A withdrawable circuit breaker must not be moved while closed, nor closed between its two end positions. A vertical pin links the closing shaft to a flat bar that stands still while the truck moves. Heights are from the bar's top.

- Bar: 6 mm thick, with a 12 mm hole for each end position.
- Plates with 11 mm holes lie over and under it, from 0.5 to 6.5 above and from 6.5 to 12.5 below.
- Upper guide: a lug with a 14.3 mm hole, from 86 to 92.
- A lever's rounded tip presses from above. It stands at 128.7 when open and goes down 12.1 on closing. A jammed pin must not hold it back.
- A spring of 15 mm bore stands on the lug, 23.7 long when open, and lifts the pin with 8 to 15 N.
- Between positions a fitter's closing bar may press with about 7,100 N (estimated). Racking pushes sideways with 900 N.
- 1,200 a year.

The lever only pushes: the pin's top is a plain flat end, so a jammed pin can't hold back a trip. The spring brings it up again.

The length of 126.7 mm puts the tip 2 mm above the bar when the breaker is open. The truck is free to move, and the tip is still in the upper plate's hole. Closing drives the tip through the bar and 3.6 mm into the lower plate, so racking loads it in double shear: 900/(2 x 78.5) = 6 MPa. If no hole is below, the pin stops on the bar after 2 mm and blocks the lever. The tip's flat end, 8 mm across, then carries 7,100/50 = 142 MPa.

The body is 14 mm and runs in the lug. The 10 mm tip is 20 mm long, which keeps the thicker part 3 mm clear of the upper plate when down. Its end is tapered to find the holes. A groove 13 mm below the top takes a clip for the spring.

Bright C45 bar needs turning only at its ends and the groove. It is blackened.

CAD program (OpenSCAD, mm):

```openscad
// Interlock pin. Closing drives it through the lock plates and a hole of the interlock bar; between the holes it bars closing. Its spring lifts it again.
// z = 0 is the pin's top, which stands 128.7 above the bar's top when the breaker is open; the tip points down.

$fn = 96;

SCREW_Z = 25;
BAR_T = 6;
GUIDE_Y = 133;
SHAFT = [168, 170];
LOCK_PIN_D = 14;
LOCK_TIP_D = 10;
LOCK_TIP_L = 20;
LOCK_CLIP_DROP = 13;
THIN_LEVER_T = 6;

function polar(centre, radius, angle) = centre + radius * [cos(angle), sin(angle)];

E_CLIP_GROOVE = 12;
E_CLIP_T = 1.3;

// The groove of a DIN 6799 clip, as a (radius, height) profile, from start upwards.
module clip_groove(groove, thickness, start) {
    translate([groove / 2, start])
        square([groove / 2, thickness + 0.05]);
}

LOCK_ARM = [SHAFT[0] - GUIDE_Y + 1, 190, THIN_LEVER_T, 7];
LOCK_PIN_Z = polar(SHAFT, LOCK_ARM[0], LOCK_ARM[1])[1] - LOCK_ARM[3];

tip = SCREW_Z + BAR_T / 2 + 2 - LOCK_PIN_Z;
r = LOCK_PIN_D / 2;
nose = LOCK_TIP_D / 2;

rotate_extrude()
    difference() {
        polygon([
            [0, tip],
            [nose - 1, tip],
            [nose, tip + 2],
            [nose, tip + LOCK_TIP_L],
            [r, tip + LOCK_TIP_L + 3],
            [r, -1],
            [r - 1, 0],
            [0, 0]
        ]);
        clip_groove(E_CLIP_GROOVE, E_CLIP_T, -LOCK_CLIP_DROP);
    }
```
